This is the bottom of the hydraulic oil tank. The tank's body is a rectangular steel tube, 300 x 150 mm outside with 4 mm walls and 8 mm outer corner radii, standing upright. It holds 21.5 litres of oil, about 0.5 m deep, without pressure.

The bottom must close the tube oil-tight and take a magnetic drain plug, M20 x 1.5 with 14 mm of thread and a 26 mm head. The plug goes in from below, 40 mm to the right of the tube's middle and on its long axis, where the truck's base plate, 60 mm thick, has a 75 mm opening. The rest of the tank stands flat on that base plate. A bulkhead is 4 mm behind the tube, so nothing may stick out there. 200 a year.

Oil half a metre deep presses with only 0.005 MPa, so strength hardly matters. The drain plug sets the thickness: its thread is 14 mm long, and a 15 mm plate holds all of it. That saves a welded-on boss.

The piece is cut from S235 plate to the tube's own outline, 300 x 150 mm with 8 mm corners. It is flush all round, so the 4 mm to the bulkhead stay free, and the seam can be welded from outside on every side.

The only feature is the M20 x 1.5 hole, tapped right through, 40 mm to the right of the middle. The plug's head then hangs at the top of the base plate's opening, with about 24 mm of room round it: enough for fingers or a funnel, but not for a hand, so a hexagon key turns the plug from below. The outside is painted, except the thread and a 30 mm circle round it, where the plug's seal needs bare steel; the inside stays bare for the oil.

CAD program (CadQuery, mm):

```python
"""Tank floor, drawn in its place on the truck: x to the right, y toward the forks, z up from the ground.

The tube's middle is at x 440, y 446, and the plate's underside at z 115.
"""

import cadquery as cq

BASE_Z = 115
TANK_AT = (440, 446)
TANK = (300, 150, 4)
LID_T = 15
DRAIN_AT = (480, 446)

w, h, wall = TANK

floor = (
    cq.Workplane("XY", origin=(*TANK_AT, BASE_Z))
    .rect(w, h)
    .extrude(LID_T)
    .edges("|Z")
    .fillet(2 * wall)
)
drain = cq.Workplane("XY", origin=(*DRAIN_AT, BASE_Z)).circle(20 / 2).extrude(LID_T)

result = floor.cut(drain)
```
